A small diaphragm pump hangs between the legs of a spraying drone, on two of these parts that bridge the gap between two crossbars. Datum: midway between the bars, y along the part.

- Crossbar clamps: flat tops 12 mm wide, one M3 bolt each, at y ±118.5.
- Pump: two M4 screws through rubber feet 14 mm across, at y -24 and y 30.
- The pump weighs 0.51 kg. In a hard landing each foot presses with 5 N.
- Spray liquid may drip on it all day.
- As light as the job allows.
- 200 a year.

This is a flat strip with four holes. Phenolic laminate is light, doesn't corrode under spray, and is routed to shape from sheet with no tooling.

The strip is 24 mm wide, which gives the 14 mm feet a full seat with 5 mm to spare on each side, and 250 mm long, so that 4.8 mm of material remain beyond each end hole. The holes are 3.4 mm for the clamps and 4.5 mm for the pump.

At 2.5 mm thick the worst section is at the foot at y -24. The landing load bends it by 0.46 N m, and the 19.5 mm left beside the hole see 23 MPa, well within the laminate's strength. The thin strip is springy: it sags by about 2 mm under the standing pump. That is accepted for the weight. Corners are rounded to 5 mm.

The model, in FreeCAD:

```python
"""Pump rail."""

import FreeCAD as App
import Part
from FreeCAD import Vector

M3_CLEAR = 3.4
M4_CLEAR = 4.5
PANEL_T = 2.5
EDGE_ROUND = 5
HOOP_Y = 125
BAR_OFFSET = 15
BAR_Y = HOOP_Y - BAR_OFFSET
RAIL_W = 24
RAIL_L = 250
SADDLE_SCREW_Y = 8.5
PUMP_FEET_Y = (-24, 30)
RAIL_HOLES = [s * (BAR_Y + SADDLE_SCREW_Y) for s in (-1, 1)]

rail = Part.makeBox(RAIL_W, RAIL_L, PANEL_T, Vector(-RAIL_W / 2, -RAIL_L / 2, 0))
corners = [
    e
    for e in rail.Edges
    if e.BoundBox.ZLength > PANEL_T / 2
]
rail = rail.makeFillet(EDGE_ROUND, corners)

holes = [Part.makeCylinder(M3_CLEAR / 2, PANEL_T + 2, Vector(0, y, -1)) for y in RAIL_HOLES]
holes += [Part.makeCylinder(M4_CLEAR / 2, PANEL_T + 2, Vector(0, y, -1)) for y in PUMP_FEET_Y]
rail = rail.cut(holes)

result = rail
Part.show(result)
```
